- One of two short pins on which the nut carrier of a prosthetic leg's drive swings. They enter from opposite sides, because a spinning screw fills the middle.
- Datum: the drive's midline; distances run outward.
- The yoke's ear lies from 20.6 to 33 and is threaded M10 × 1 right through.
- The carrier's needle bearing has no inner ring. It is for an 8 mm shaft and lies from 11 to 19.
- The ball nut fills everything within 9.8 of the midline.
- Load: 2 kN across each pin, up or down, swinging 4 degrees each way.
- A technician must get it out with hand tools. Outside the ear, stay within 45 of the midline.
- Four a year.

Needles roll straight on the pin, so its surface must be as hard as a bearing race while the core stays tough. That calls for 16MnCr5, turned, case-hardened and ground to 7.995 on the journal.

The pin reaches 22 mm in from the ear's outer face and ends at 11, clear of the nut. The first 12 carry the M10 × 1 thread, with a 2 mm relief so that the head seats. Then comes a relief for the grinding wheel, and the journal with a lead-in for the needles.

The weakest place is that wheel relief, 7.6 across. The load acts 6 mm from its outer end, where the thread takes hold: 2,000 × 6 / 43 mm³ = 280 MPa, which the core carries.

The head is 17 across and only 4 high, so it ends 37 from the midline. A 5 mm hexagon socket lets it be tightened and removed with a key.

The part in CadQuery (millimetres):

```python
"""Pivot pin. Its origin is under the head, 33 from the drive's midline, and z runs outward."""

from math import cos, radians, sin, tan
import cadquery as cq

LEAD_IN = 0.5
DRILL_POINT = 140
FINE_PITCH = 1
RACE = 0.005
GRIND_RELIEF = (0.2, 2)
PIVOT_D, PIVOT_L, PIVOT_HEAD, PIVOT_THREAD, PIVOT_THREAD_L, PIVOT_RELIEF, PIVOT_KEY, PIVOT_SOCKET = 8, 22, (17, 4), 10, 12, 2, 5, 3


def drilled(d, depth):
    point = d / 2 / tan(radians(DRILL_POINT / 2))
    return turned([(0, 0), (d / 2, 0), (d / 2, -depth), (0, -depth - point)])


def hexagon(flats, height):
    """A hexagonal prism with a corner on +x."""
    r = flats / 2 / cos(radians(30))
    corners = [(r * cos(radians(a)), r * sin(radians(a))) for a in range(0, 360, 60)]
    return cq.Workplane("XY").polyline(corners).close().extrude(height)


def turned(points):
    """The solid of a half section of (radius, z)."""
    return cq.Workplane("XZ").polyline(points).close().revolve(360, (0, 0), (0, 1))


def thread_root(size, pitch):
    return size / 2 - 0.8 * pitch


def threaded_end(size, pitch, shoulder, end, relief):
    """Half section of a thread that runs down from a shoulder: relief, thread, chamfer."""
    root = thread_root(size, pitch)
    return [(root, shoulder), (root, shoulder - relief), (size / 2, shoulder - relief), (size / 2, end + size / 2 - root), (root, end)]


def journal(d, shoulder, end, under):
    """Half section of a ground journal that runs down from a shoulder: relief for the wheel, journal, lead-in."""
    r, (deep, wide) = (d - under) / 2, GRIND_RELIEF
    return [(r - deep, shoulder), (r - deep, shoulder - wide), (r, shoulder - wide), (r, end + LEAD_IN), (r - LEAD_IN, end)]


def pin_head(d, height):
    return [(0, height), (d / 2 - LEAD_IN, height), (d / 2, height - LEAD_IN), (d / 2, 0)]


pin = turned([
    *pin_head(*PIVOT_HEAD),
    *threaded_end(PIVOT_THREAD, FINE_PITCH, 0, -PIVOT_THREAD_L, PIVOT_RELIEF),
    *journal(PIVOT_D, -PIVOT_THREAD_L, -PIVOT_L, RACE),
    (0, -PIVOT_L),
])
head_top = (0, 0, PIVOT_HEAD[1])
pin = pin.cut(drilled(PIVOT_KEY, PIVOT_SOCKET + 1).translate(head_top))
pin = pin.cut(hexagon(PIVOT_KEY, -PIVOT_SOCKET).translate(head_top))

result = pin
```
